Each arm of a drum gripper hangs from a steel plate by a link, which also acts as its hinge. Take the hinge's pivot as datum. The arm is a 30 mm square steel tube whose axis runs through the pivot and whose end is 32 mm away; its upper and lower faces are free for joining. The plate is 6 mm thick and has a 16 mm eye with 12 mm of metal outside it. The eye is countersunk, and the countersink's two edges each lie 8.85 mm from the pivot. The link carries 1.54 kN at 9° to the tube's axis, may be stressed to 177 MPa, and swings by hand through a wide arc. At 1,800 a year, it lives in damp workshops and gets no grease.

An open link of round bar can be threaded through the eye and then closed by welding its legs to the tube. I bend it cold from 8 mm S355 bar, with all three bends on one former of 13 mm centre-line radius. That leaves an inside radius of 9 mm, 0.15 mm more than the seat needs, as room for the powder coat.

The bends of 40°, 100° and 40° make a pointed gable. It keeps the tip tight round the plate while the legs open to 30.4 mm for the tube. I estimate 138 MPa in the tip, or 175 MPa with all the pull on one point, to be tested. In 7 mm bar the first would become 138 × (8/7)³ = 206 MPa, over the limit. The legs end 64 mm from the pivot, so each has 32 mm along the tube for its welds. Their ends are chamfered 1 mm to lead the tube in.

The part in FreeCAD (millimetres):

```python
"""Loop. Gabled eye of round bar; the centre of its tip bend is the arm's pivot."""

from math import cos, radians, sin
import FreeCAD as App
import Part
from FreeCAD import Vector

TUBE = 30
TUBE_X = 32  # from the pivot to the tube's upper end
LOOP_D = 8
LOOP_R = 13  # centre line, the same in all three bends
LOOP_BEND = 40  # each side bend
LOOP_LAP = 32  # welded length of each leg
LOOP_CHAMFER = 1  # leads the tube in between the legs
LOOP_FIT = 0.4  # half of what tube and loop may stray; the open legs spring by the rest at 50 N, and are clamped for welding
LOOP_HALF = (TUBE + LOOP_FIT + LOOP_D) / 2
LOOP_END = TUBE_X + LOOP_LAP
LOOP_SLANT = (LOOP_HALF - LOOP_R) / sin(radians(LOOP_BEND))
LOOP_LEG = LOOP_END - LOOP_SLANT * cos(radians(LOOP_BEND))
LOOP_STEPS = ((LOOP_BEND, LOOP_SLANT), (180 - 2 * LOOP_BEND, LOOP_SLANT), (LOOP_BEND, LOOP_LEG))  # each bend and the straight after it


def polar(length, angle):
    """Vector in the XZ plane, its angle counted from +x towards +z."""
    return Vector(length * cos(radians(angle)), 0, length * sin(radians(angle)))


start = Vector(LOOP_END, 0, LOOP_HALF)
heading = 180
point = start + polar(LOOP_LEG, heading)
path = [Part.makeLine(start, point)]
for angle, length in LOOP_STEPS:
    centre = point + polar(LOOP_R, heading + 90)
    middle = centre + polar(LOOP_R, heading - 90 + angle / 2)
    heading += angle
    bend_end = centre + polar(LOOP_R, heading - 90)
    path.append(Part.Arc(point, middle, bend_end).toShape())
    point = bend_end + polar(length, heading)
    path.append(Part.makeLine(bend_end, point))

profile = Part.Wire([Part.makeCircle(LOOP_D / 2, start, Vector(-1, 0, 0))])
loop = Part.Wire(path).makePipeShell([profile], True, False)
end_edges = [e for e in loop.Edges if e.CenterOfMass.x > LOOP_END - 0.01]
loop = loop.makeChamfer(LOOP_CHAMFER, end_edges)

result = loop
Part.show(result)
```
